A small shaft in a robot's wrist runs in two ball bearings, 8 × 19 × 6. This part keeps their inner rings apart.

From the inner face of the first bearing:
- the second bearing starts at 12 mm;
- the shaft is 8.004 mm in diameter throughout;
- the inner rings are 11.5 mm outside, and their seals begin beyond that;
- a fixed wall with a 15 mm bore surrounds the space;
- a spring washer, pressed together by 0.9 mm, loads the second outer ring with 25 N; its room depends on this distance.

The shaft turns at up to about 4,300 rpm in light grease. The first bearing is pressed on until it stops against this part. Make 400 a year.

It turns with the shaft and may touch only the inner rings. An outside of 11 mm stays below their 11.5 mm and leaves 2 mm to the fixed wall. The bore is 8.1 mm, so it slides over the shaft and the faces, not the bore, decide how it sits.

The length of 12 mm is the size that counts. The washer gives 25 N over 0.9 mm, so an error of 0.05 mm changes the load by about 1.4 N, which the bearings won't notice. I hold the far face to 0.05 from the near one.

C45 turned from bar takes the pressing force without its edges spreading. The wall is 1.45 mm. Chamfers of 0.2 mm remove burrs and still leave a flat face about 1 mm wide. An oil film is enough protection inside a greased room.

CAD program (build123d, mm):

```python
"""Short bearing spacer. The inner face of the first bearing is z = 30, and the second bearing starts at z = 42."""

from build123d import *

LEAD_IN = 0.5


def polygon(plane, points):
    return plane * Face(Wire.make_polygon(points))


def half_section(outer, inner=None):
    """The face to revolve about z, from profiles of (diameter, z) that both run upward."""
    inner = inner or [(0, outer[0][1]), (0, outer[-1][1])]
    return polygon(Plane.XZ, [(d / 2, z) for d, z in [*outer, *inner[::-1]]])


def stepped(z, *steps, bore=False, edge=LEAD_IN):
    """A profile from z upward through steps of (diameter, end), with its outside corners chamfered."""
    points, way = [], 1 if bore else -1
    for k, (d, end) in enumerate(steps):
        open_below = k == 0 or way * (steps[k - 1][0] - d) > 2 * edge
        open_above = k == len(steps) - 1 or way * (steps[k + 1][0] - d) > 2 * edge
        points += [(d + 2 * way * edge, z), (d, z + edge)] if open_below else [(d, z)]
        points += [(d, end - edge), (d + 2 * way * edge, end)] if open_above else [(d, end)]
        z = end
    return points


BEVEL_BACK = 24
SHAFT_D = 8
SMALL_BEARING = (8, 19, 6)
TRUNNION_BEARING_END = 48
SHAFT_COLLAR = 11


def spacer_profiles(end):
    start, end = BEVEL_BACK + SMALL_BEARING[2], end - SMALL_BEARING[2]
    return stepped(start, (SHAFT_COLLAR, end), edge=0.2), stepped(start, (SHAFT_D + 0.1, end), bore=True, edge=0.2)


end = TRUNNION_BEARING_END

with BuildPart() as spacer:
    revolve(half_section(*spacer_profiles(end)), Axis.Z)

result = spacer.part
```
